The outer wall of a chain case on a greenhouse vehicle carries the outboard bearings of two wheels and closes the case at the side and below. Heights count from the path and lengths from the chassis' near end: it runs from 4 to 976 mm between two end plates, under a lid at 342 mm, with its outside 50 mm from the inner wall's outer face, and nothing may hang below 115 mm; 25 mm axles pass at 85 and 895 mm, 165 mm high, and flange bearings sit on its outside, each on two M12 studs that are welded on afterwards, 49.5 mm to either side of the axle and level with it. In a turn each bearing pushes up with about 2.3 kN and lengthwise with 1.7 kN; chains, tensioners and a motor at 490 mm, 273 mm high, need access from outside, the sprockets' set screws need a key from below, water must drain, and 120 are needed a year.

The wall holds two bearings and must stay open to service, so one folded sheet does both jobs. It is 4 mm S235, laser-cut and bent once: a 224 mm wall and a 50 mm sill that reaches the inner wall, with its underside at 118 mm.

The bearing loads lie mostly in the sheet's plane. Above an axle hole 160 mm of plate remains, so the 2.3 kN give 2.3 kN / 640 mm² = 3.6 MPa of shear. The 34 mm holes clear the 25 mm axles, since the bearings are located outside.

A 270 x 90 mm window with 10 mm corners opens the middle of the case to chains, tensioners and motor screws. Six M4 threads round it, tapped straight into the 4 mm plate, take a cover.

Two 10 mm holes in the sill, below the axles, drain the case and let a key reach the sprockets' set screws.

CAD program (FreeCAD, mm):

```python
"""Side plate."""

import math
import FreeCAD as App
import Part
from FreeCAD import Vector

WIDTH = 580
LENGTH = 980
PLATE_T = 4
LID_T = 3
SILL_Z = 118
CHASSIS_Z = 345
INNER_X = 236
TYRE = (330, 165)
WHEEL_Y = 85
AXLE_Z = TYRE[0] / 2
CHAIN_X = (253.5, 272.5)
CHAIN_WINDOW = (270, 90)
CHAIN_WINDOW_Z = 272
COVER_LAP = 20

SIDE_X, LID_Z, INNER_L = WIDTH / 2, CHASSIS_Z - LID_T, LENGTH - 2 * PLATE_T
WHEEL_YS = (WHEEL_Y, LENGTH - WHEEL_Y)


def folded(radius):
    """The section of the bent sheet, with this radius inside the bend."""
    y = PLATE_T
    tip_x = INNER_X + PLATE_T
    outer = radius + PLATE_T
    cx, cz = SIDE_X - outer, SILL_Z + outer
    k = math.sqrt(0.5)

    a = Vector(tip_x, y, SILL_Z)
    b = Vector(cx, y, SILL_Z)
    c = Vector(SIDE_X, y, cz)
    d = Vector(SIDE_X, y, LID_Z)
    e = Vector(SIDE_X - PLATE_T, y, LID_Z)
    f = Vector(SIDE_X - PLATE_T, y, cz)
    g = Vector(cx, y, SILL_Z + PLATE_T)
    h = Vector(tip_x, y, SILL_Z + PLATE_T)
    curves = [
        Part.LineSegment(a, b),
        Part.Arc(b, Vector(cx + outer * k, y, cz - outer * k), c),
        Part.LineSegment(c, d),
        Part.LineSegment(d, e),
        Part.LineSegment(e, f),
        Part.Arc(f, Vector(cx + radius * k, y, cz - radius * k), g),
        Part.LineSegment(g, h),
        Part.LineSegment(h, a),
    ]
    return Part.Face(Part.Wire([curve.toShape() for curve in curves]))


def across(d, points, x):
    """Drills for holes through the side, from its outer face at x."""
    return [Part.makeCylinder(d / 2, PLATE_T + 2, Vector(x + 1, y, z), Vector(-1, 0, 0)) for y, z in points]


def cover_points(opening, y, z):
    """Six screws round a service opening with this middle."""
    return [(y + i * (opening[0] + COVER_LAP) / 2, z + k * (opening[1] + COVER_LAP) / 2) for i in (-1, 0, 1) for k in (-1, 1)]


def make_side_plate():
    plate = folded(PLATE_T).extrude(Vector(0, INNER_L, 0))

    window = Part.makeBox(
        PLATE_T + 2, CHAIN_WINDOW[0], CHAIN_WINDOW[1],
        Vector(SIDE_X - PLATE_T - 1, (LENGTH - CHAIN_WINDOW[0]) / 2, CHAIN_WINDOW_Z - CHAIN_WINDOW[1] / 2),
    )
    window = window.makeFillet(10, [e for e in window.Edges if e.BoundBox.XLength > PLATE_T])

    axle_holes = across(34, [(y, AXLE_Z) for y in WHEEL_YS], SIDE_X)
    side_plate_threads = across(4, cover_points(CHAIN_WINDOW, LENGTH / 2, CHAIN_WINDOW_Z), SIDE_X)  # M4
    # two drains in the sill, through which a key reaches the sprockets' set screws
    drains = [Part.makeCylinder(5, PLATE_T + 2, Vector(sum(CHAIN_X) / 2, y, SILL_Z - 1)) for y in WHEEL_YS]

    return plate.cut([window] + axle_holes + side_plate_threads + drains)


result = make_side_plate()
Part.show(result)
```
